An upright circuit board in an instrument carries the cable plug at one end. This piece ties that end to the metal body below. 1,500 a year, indoors.

Datum: x from the board's plug edge, y from the body's centre line, z up from the body's top. Millimetres.

- The board's rear face is at y = -7.85. Two M3 screws pass through it and the plug at x = 9.12, z = 11 and 36, with their heads behind this piece.
- The plug's nine solder pins stand out of the rear face, within 1.8 either side of x = 9.12 and 5.9 either side of z = 23.5.
- Two M2.5 screws enter the body at x = 10, y = -2 and 7. They also hold a flat block that lies on top.
- The housing's inner walls are at y = ±10.9 at the bottom and ±10.47 at z = 40.5; its ceiling is at z = 42.6.
- A push on the housing can load the upper M3 screw with 50 N along y.

Behind the board there is only about 2.6 mm up to the housing, so a sheet-metal angle fits best, with countersunk screws that end flush. I use 2.5 mm stainless 304, laser cut and bent once with a 2.5 mm inside radius. It needs no tool of its own and no coating. The two countersinks are cut after bending. Both foot holes are drilled then too, within 0.05 mm as measured from the upright's back, so that an error in the bend's place doesn't move the upright. The hole at y = -2 also has its edge only 2 mm from the bend, which would pull a laser-cut hole out of round.

The upright is 15 mm wide and 40.5 mm high, which covers both plug screws. At its top only 0.12 mm is free to the housing, and a bend 0.5° too open would lean it back by 0.3 mm. So each piece is checked against a square after bending, before it is drilled, and set until the top is within 0.1 mm of upright. The foot can still shift 0.1 mm either way on its screws, so it is pushed towards +y while they are tightened. At worst that leaves 0.12 + 0.1 - 0.1 - 0.05 = 0.07 mm at the top. A window of 6.5 × 15 mm keeps the metal clear of the solder pins. The foot runs across to y = 10.5 and has two 2.7 mm holes for the body screws.

The weakest section is at the lower countersink, where 8.3 mm of width remains. There 50 N acts 25 mm higher up: 1,250 N mm on 8.6 mm³ is 145 MPa, below the yield of 304, about 205 MPa.

The model, in build123d:

```python
"""Plug bracket."""

from build123d import *

M3_CLEAR = 3.2
M3_SINK = 6.72
SMALL_Y = 7
SMALL_CLEAR = 2.7
HOUSING_W = 25
PLUG_Z = 23.5
PLUG_W = 12.5
PLUG_HOLE = 9.12
POST_PITCH = 25
BOARD_T = 1.6
BOARD_Y = -PLUG_W / 2 - BOARD_T
BRACKET_T = 2.5
BRACKET_TOE = 10.5
BRACKET_HOLE_Z = PLUG_Z - POST_PITCH / 2
PLUG_BRACKET_W, PLUG_BRACKET_H, PLUG_BRACKET_FEET = 15, 40.5, [(10, -2), (10, SMALL_Y)]
PLUG_BRACKET_HOLES, PIN_WINDOW = [(PLUG_HOLE, BRACKET_HOLE_Z + z) for z in (0, POST_PITCH)], (6.5, 15, 1.5)


def angle_bracket(width, height, holes, feet):
    back = BOARD_Y - BRACKET_T
    with BuildPart() as part:
        with BuildSketch(Plane.YZ) as side:
            Polygon((back, 0), (BRACKET_TOE, 0), (BRACKET_TOE, BRACKET_T), (BOARD_Y, BRACKET_T), (BOARD_Y, height),
                    (back, height), align=None)
            fillet(side.vertices().sort_by_distance((BOARD_Y, BRACKET_T))[0], BRACKET_T)
            fillet(side.vertices().sort_by_distance((back, 0))[0], 2 * BRACKET_T)
        extrude(amount=width, dir=(1, 0, 0))
        with Locations(*feet):
            Hole(SMALL_CLEAR / 2)
        with Locations(*[Plane((x, back, z), z_dir=(0, -1, 0)) for x, z in holes]):
            CounterSinkHole(M3_CLEAR / 2, M3_SINK / 2, counter_sink_angle=90)
    return part.part


with BuildPart() as part:
    add(angle_bracket(PLUG_BRACKET_W, PLUG_BRACKET_H, PLUG_BRACKET_HOLES, PLUG_BRACKET_FEET))
    with BuildSketch(Plane.XZ), Locations((PLUG_HOLE, PLUG_Z)):  # clears the plug's solder pins
        RectangleRounded(*PIN_WINDOW)
    extrude(amount=HOUSING_W, mode=Mode.SUBTRACT)

result = part.part
```
